We need the bottom plate of a therapy cart, 200 a year. It carries everything and is the only ballast.

Datum: cart centre, x across, y to the rear.
- Castor stems, M12 × 25 with a 6 mm lock nut on top: (±230, ±343).
- Frame screws M8, from above: (±106.5, −93) and (±106.5, 157).
- Cover posts with M5 studs: (±60, −185), (±45, 255).
- Battery unit, M4 screws from below: (±63, −130.5), (±63, −85.5).
- A cover hangs round the plate. Each quarter of its outer edge has corners at (112, 324), (202, 415), (273, 360) and (161, 160), with radii 110, 46, 46 and 260. Its wall is 3 mm and leans in 3° upward.

The rest of the cart weighs 51 kg. Wheels may touch the floor only 185 mm from the centre line, and the arm can overturn with 70 N m. Resist twice that. Cooling air enters from below between y = −68 and 132; keep fingers out.

Twice 70 N m at 185 mm takes 140 / (9.81 × 0.185) = 77 kg, so the plate must weigh at least 26 kg. Solid S235 gives that without added weights. The outline follows the cover 5 mm inside its outer edge, which leaves about 1.2 mm beside the leaning wall at the plate's top. That is about 0.246 m², and at 15 mm it weighs 29 kg. The cart then resists with 145 N m; 12 mm would fall short at 135.

The castor stem still stands 10 mm out of the top, enough for its nut. At 15 mm the plate also takes the M12, M8 and M5 threads directly, right through, so no nuts are needed for frame and posts. The battery's holes are plain, 4.5 mm.

Five slots of 200 by 11 mm let the air in; a 12 mm test finger does not pass. The plate is cut by laser, then drilled and tapped.

The part in CadQuery (millimetres):

```python
"""Base plate."""

import math
import cadquery as cq

CASTOR_X = 230
CASTOR_Y = 343
BASE_PLATE_T = 15
BASE_WALL = 3
BASE_CORNERS = [(112, 324, 110), (202, 415, 46), (273, 360, 46), (161, 160, 260)]  # of one quarter: x, y, radius
BASE_STANDOFFS = [(60, -185), (-60, -185), (45, 255), (-45, 255)]
PANEL_FRONT = -152
PANEL_REAR = 218
SHEET = 1.5
TUBE = 25
POST_X = 114
BAR_W = 40
RIVET_HEAD = 1
SHIM_T = 2
POST_YS = (PANEL_FRONT + SHEET + RIVET_HEAD + TUBE / 2, PANEL_REAR - SHEET - SHIM_T - RIVET_HEAD - TUBE / 2)
FRAME_Y = sum(POST_YS) / 2
BAR_X, BAR_BOLTS = POST_X + TUBE / 2 - BAR_W / 2, (-125, 125)
BACKUP = ((0, -108), (150, 75, 105))
CLEAR = {2.5: 2.9, 3: 3.4, 4: 4.5, 5: 5.5, 6: 6.6, 8: 9}


def outline(corners):
    """A closed wire in XY from corners (x, y, radius)."""
    wire = cq.Workplane("XY")
    for i, (before, corner, after) in enumerate(zip(corners[-1:] + corners, corners, corners[1:] + corners[:1])):
        p, radius = cq.Vector(corner[:2]), corner[2]
        u, v = (cq.Vector(before[:2]) - p).normalized(), (cq.Vector(after[:2]) - p).normalized()
        half = u.getAngle(v) / 2
        start, end = p + u * (radius / math.tan(half)), p + v * (radius / math.tan(half))
        middle = p + (u + v).normalized() * (radius / math.sin(half) - radius)
        wire = wire.lineTo(start.x, start.y) if i else wire.moveTo(start.x, start.y)
        wire = wire.threePointArc((middle.x, middle.y), (end.x, end.y))
    return wire.close()


def base_outline(inset):
    """Four legs with hollow flanks between them."""
    ring = [(x * i, y * j, r) for i, j, way in ((1, 1, -1), (-1, 1, 1), (-1, -1, -1), (1, -1, 1)) for x, y, r in BASE_CORNERS[::way]]
    corners = []
    for before, corner, after in zip(ring[-1:] + ring, ring, ring[1:] + ring[:1]):
        p = cq.Vector(corner[:2])
        u, v = (p - cq.Vector(before[:2])).normalized(), (cq.Vector(after[:2]) - p).normalized()
        inward = cq.Vector(-u.y - v.y, u.x + v.x) * (1 / (1 + u.dot(v)))
        q = p + inward * inset
        corners.append((q.x, q.y, corner[2] - math.copysign(inset, u.cross(v).z)))
    return outline(corners)


def unit_screws(unit):
    """Makers differ in these holes: here they lie near the corners"""
    (x, y), (w, length, _) = unit
    return [(x + i * (w / 2 - 12), y + j * (length / 2 - 15)) for i in (1, -1) for j in (1, -1)]


CASTORS = [(CASTOR_X * i, CASTOR_Y * j) for j in (-1, 1) for i in (1, -1)]
FRAME_BOLTS = [(BAR_X * i, FRAME_Y + y) for i in (1, -1) for y in BAR_BOLTS]


def make_base_plate():
    """Solid steel, so that it is its own ballast"""
    plate = base_outline(BASE_WALL + 2).extrude(BASE_PLATE_T)

    # air inlets, too narrow for a finger
    inlets = cq.Workplane("XY", origin=(0, FRAME_Y, 0)).rarray(26, 1, 5, 1).slot2D(200, 11, 90).extrude(BASE_PLATE_T)
    plate = plate.cut(inlets)

    for points, d in ((CASTORS, 12), (FRAME_BOLTS, 8), (BASE_STANDOFFS, 5), (unit_screws(BACKUP), CLEAR[4])):
        holes = cq.Workplane("XY").pushPoints(points).circle(d / 2).extrude(BASE_PLATE_T)
        plate = plate.cut(holes)
    return plate


result = make_base_plate()
```
